- Passes the load of a parking robot's frame to a sprung, swivelling wheel module below. Datum: the swivel axis.
- Frame tubes: one face at x = +240, two at y = ±235. The side toward -x is open.
- At (±170, ±170), four springs of 40 mm outside diameter press upward, with up to 3.5 kN each. At the same points, M10 screws from below clamp guide sleeves with 60 N m.
- Two rubber stops, 260 x 60 mm, strike the underside at y = ±170.
- A slip ring head, 76 mm across, and a screw head at 75 mm radius rise through this plane. Flat leads, 56 mm wide in all, run from it toward -x.
- 160 a year.

The springs stand only 65 mm from the frame tubes, so a flat plate welded in between them is enough. Two springs at 3.5 kN bend the 480 mm wide edge with 0.46 kN m. At 12 mm thick that gives about 40 MPa, well within S355.

The same 12 mm gives the M10 screws a thread longer than their diameter, so no nuts are needed above.

A 200 mm opening clears the slip ring's head and the screw at 75 mm radius. A 70 mm slot from there to the open side lets the flat leads out at plate level. It cuts no welded edge, and it stays well clear of the springs and the rubber stops.

The plate is laser-cut to 480 x 470 mm. Its four holes are tapped, and it is painted with the frame, except for the threads and a 22 mm spot round each on the underside. These are masked, because paint under the 20 mm guide sleeves would creep and let their screws work loose.

CAD program (CadQuery, mm):

```python
"""Module seat."""

import cadquery as cq

MODULE_X = 475
BEAM = (60, 200, 5, 8)
BEAM_X = 745
BEAM_IN = BEAM_X - BEAM[0] / 2
MODULE_BAY = 470
SEAT_T, SEAT_OPENING, SEAT_SLOT = 12, 200, 70
MOUNT_AT = 170

MOUNTS = [(x, y) for x in (-MOUNT_AT, MOUNT_AT) for y in (-MOUNT_AT, MOUNT_AT)]

reach = BEAM_IN - MODULE_X
seat = (
    cq.Workplane("XY")
    .rect(2 * reach, MODULE_BAY)
    .circle(SEAT_OPENING / 2)
    .extrude(SEAT_T)
)
cable_way = (
    cq.Workplane("XY")
    .center(-reach / 2, 0)
    .rect(reach, SEAT_SLOT)
    .extrude(SEAT_T)
)  # cable way
seat = (
    seat.cut(cable_way)
    .faces(">Z")
    .workplane(origin=(0, 0, SEAT_T))
    .pushPoints(MOUNTS)
    .hole(10)
)

result = seat
```
